This flexible wall closes a hand valve's passage and seals the joint between body and bonnet. Datum: the body's flat land, z up, x along the pipe.

- Body: spherical seat R36, 5.5 deep, rounded R3 into the land. A crest 6 wide crosses it at x = 0.
- Bonnet: its face stops at z = 4.5 on four posts, 8.5 in diameter, on 35 x 44. Shared outline 53 x 58, ends 46 wide, corners R20 and R7.
- Compressor: pushes with a sphere of R31.5, concentric with the seat; central recess 16.4 wide, floor at z = 3.5.
- Moulded in: a stud (head 12 wide, lowest point at z = -1.5, collar 6) and a 0.5 fabric ply, 2.5 from the wet face.
- Middle lifts 9 mm; pull 285 N; 10 bar and vacuum.
- Water, air, nitrogen, -20 to 90 °C.
- Its marking must be readable with the valve assembled.
- 3,000 a year.

EPDM suits water, air and nitrogen over this temperature range. Compression moulding lets the rubber flow round the stud and ply and bond to them.

The part is moulded in its shut shape, so it lies on the seat without folds. It is 4.5 mm thick as clamped. The rim stands 0.8 mm higher and is squeezed 15%. A ring bead of 42 mm diameter adds another 0.8 mm and is squeezed 26%, which puts the highest pressure on one closed line inside the bolt holes.

A straight bead, 1.2 mm high and 3 mm wide, runs along the crest. Pressed flat, it is squeezed 21%, and 23% over the stud's head, where the rubber is thinner.

The 9 mm holes clear the posts and locate the rim. A 16 mm boss on the back fills the compressor's recess round the stud. A tab 20 mm wide stands 5 mm out of the joint and carries the marking. The mould parts at the back face, clear of both beads.

CAD program (build123d, mm):

```python
"""Diaphragm."""

import math
from build123d import *

FLANGE_X, FLANGE_Y = 53, 58
FLANGE_END, FLANGE_SIDE = 46, 30  # straight lengths before rounding
FLANGE_CORNER_R = 7
FLANGE_SIDE_R = 20
BOLT_X = 35
BOLT_Y = 44
BOLTS = [(i * BOLT_X / 2, j * BOLT_Y / 2) for i, j in ((1, 1), (-1, 1), (-1, -1), (1, -1))]
LAND_Z = 12
SEAT_R, SEAT_DEPTH, SEAT_EDGE_R = 36, 5.5, 3  # spherical seat
BOWL_R = math.sqrt(SEAT_R**2 - (SEAT_R - SEAT_DEPTH) ** 2)
DIAPHRAGM_T = 4.5  # as clamped
TAB_W, TAB_L, TAB_R = 20, 5, 2
RIM_SQUEEZE, RIM_MARGIN, RIM_HOLE_D = 0.8, 1, 9
BEAD_R, BEAD_H, RING_BEAD_D, RING_BEAD_H = 1.5, 1.2, 42, 0.8
BOSS_D = 16
BOSS_TOP = 3.5
BOSS_R = 1
BOSS_CHAMFER = 1
PLY_X, PLY_Y, PLY_T, PLY_COVER, PLY_HOLE_D = 46, 48, 0.5, 2.5, 12
STUD_D = 4
STUD_L = 12.5
STUD_HEAD_D, STUD_HEAD_T, STUD_COVER, STUD_LEAD = 12, 1.7, 4, 0.5
STUD_COLLAR_D, STUD_COLLAR_TOP = 6, 6
STUD_CROWN_R = SEAT_R - STUD_COVER
CREST_Z = LAND_Z - SEAT_DEPTH
STUD_Z = CREST_Z + STUD_COVER
PLY_Z = STUD_Z + STUD_HEAD_T - LAND_Z
UP = (Align.CENTER, Align.CENTER, Align.MIN)
DOWN = (Align.CENTER, Align.CENTER, Align.MAX)


def at_height(items, z):
    """The edges that lie flat at this height."""
    return ShapeList(e for e in items if all(abs((e @ t).Z - z) < 1e-4 for t in (0, 0.3, 0.6)))


def flange_outline():
    with BuildSketch() as outline:
        right = [(FLANGE_END / 2, -FLANGE_Y / 2), (FLANGE_X / 2, -FLANGE_SIDE / 2),
                 (FLANGE_X / 2, FLANGE_SIDE / 2), (FLANGE_END / 2, FLANGE_Y / 2)]
        Polygon(*right, *[(-x, -y) for x, y in right], align=None)
        fillet([v for v in outline.vertices() if math.isclose(abs(v.Y), FLANGE_Y / 2)], FLANGE_CORNER_R)
        fillet([v for v in outline.vertices() if math.isclose(abs(v.X), FLANGE_X / 2)], FLANGE_SIDE_R)
    return outline.sketch


def dish(lift=0):
    """The room over the seat, below the land at z = 0; with lift, the same over the diaphragm's back."""
    radius, reach = SEAT_R - lift, RING_BEAD_D / 2
    with BuildPart() as room:
        with BuildSketch(Plane.XZ) as section:
            with BuildLine():
                edge = (math.sqrt(radius**2 - (radius - SEAT_DEPTH) ** 2), lift)
                RadiusArc((0, lift - SEAT_DEPTH), edge, -radius)
                Polyline(edge, (reach, lift), (reach, lift + 2), (0, lift + 2), (0, lift - SEAT_DEPTH))
            make_face()
            fillet(section.vertices().sort_by_distance(edge)[0], SEAT_EDGE_R + lift)
        revolve(axis=Axis.Z)
    return room.part


def make_stud():
    """The head is crowned to leave an even cover of rubber, and bonded to it. The mould shuts on the plain collar."""
    with BuildPart() as stud:
        Cylinder(STUD_HEAD_D / 2, STUD_HEAD_T, align=UP)  # knurled against spinning, drawn plain
        Cylinder(STUD_COLLAR_D / 2, STUD_COLLAR_TOP, align=UP)
        Cylinder(STUD_D / 2, STUD_L, align=UP)
        Sphere(STUD_CROWN_R, align=UP, mode=Mode.INTERSECT)
        chamfer(at_height(stud.edges(), STUD_L), STUD_LEAD)
    return stud.part


def ply_dish():
    """The fabric before it is trimmed: flat over the stud's head, then along the diaphragm's dish and out into its rim."""
    radius, root = SEAT_R - PLY_COVER, BOSS_D / 2 + BOSS_R
    foot = (root, SEAT_R - SEAT_DEPTH - math.sqrt(radius**2 - root**2))
    edge = (math.sqrt(radius**2 - (radius - SEAT_DEPTH) ** 2), PLY_COVER)
    with BuildPart() as fabric:
        with BuildSketch(Plane.XZ):
            with BuildLine():
                Polyline((STUD_COLLAR_D / 2, PLY_Z), (STUD_HEAD_D / 2 + PLY_T, PLY_Z), foot)
                RadiusArc(foot, edge, -radius)
                Line(edge, (PLY_Y, PLY_COVER))
                offset(amount=PLY_T, side=Side.LEFT)
            make_face()
        revolve(axis=Axis.Z)
    return fabric.part


def make_ply():
    """Woven polyamide inside the rubber: it bears the line's pressure and the stud's pull."""
    with BuildPart() as ply:
        add(ply_dish())
        Box(PLY_X, PLY_Y, 2 * DIAPHRAGM_T, mode=Mode.INTERSECT)
        with Locations(*BOLTS):
            Hole(PLY_HOLE_D / 2)
    return ply.part


def diaphragm_outside():
    """The beads and the rim's pad are drawn as moulded: land, weir and bonnet press them flat."""
    with BuildPart() as diaphragm:
        with Locations(Plane.YZ.shift_origin((0, 0, SEAT_R - SEAT_DEPTH))):
            Torus(SEAT_R - BEAD_R + BEAD_H, BEAD_R)  # weir bead
        split(bisect_by=Plane.XY.offset(BEAD_H), keep=Keep.BOTTOM)
        with BuildSketch():
            add(flange_outline())
            with Locations((0, -FLANGE_Y / 2)):
                RectangleRounded(TAB_W, 2 * TAB_L, TAB_R)  # marking tab
        extrude(amount=DIAPHRAGM_T)
        add(dish())
        with Locations((0, 0, BEAD_R - RING_BEAD_H)):
            Torus(RING_BEAD_D / 2, BEAD_R)
        add(dish(DIAPHRAGM_T), mode=Mode.SUBTRACT)
        with BuildSketch(Plane.XY.offset(DIAPHRAGM_T)):
            offset(flange_outline(), -RIM_MARGIN)
            Circle(BOWL_R + RIM_MARGIN / 2, mode=Mode.SUBTRACT)
        extrude(amount=RIM_SQUEEZE)
        with Locations((0, 0, BOSS_TOP)):
            Cylinder(BOSS_D / 2, BOSS_TOP + DIAPHRAGM_T / 2, align=DOWN)
        fillet(diaphragm.edges(Select.NEW), BOSS_R)
        chamfer(at_height(diaphragm.edges(), BOSS_TOP), BOSS_CHAMFER)
        with Locations(*BOLTS):
            Hole(RIM_HOLE_D / 2)
    return diaphragm.part


with BuildPart() as diaphragm:
    add(diaphragm_outside())
    add(make_ply(), mode=Mode.SUBTRACT)
    with Locations((0, 0, STUD_Z - LAND_Z)):
        add(make_stud(), mode=Mode.SUBTRACT)

result = diaphragm.part
```
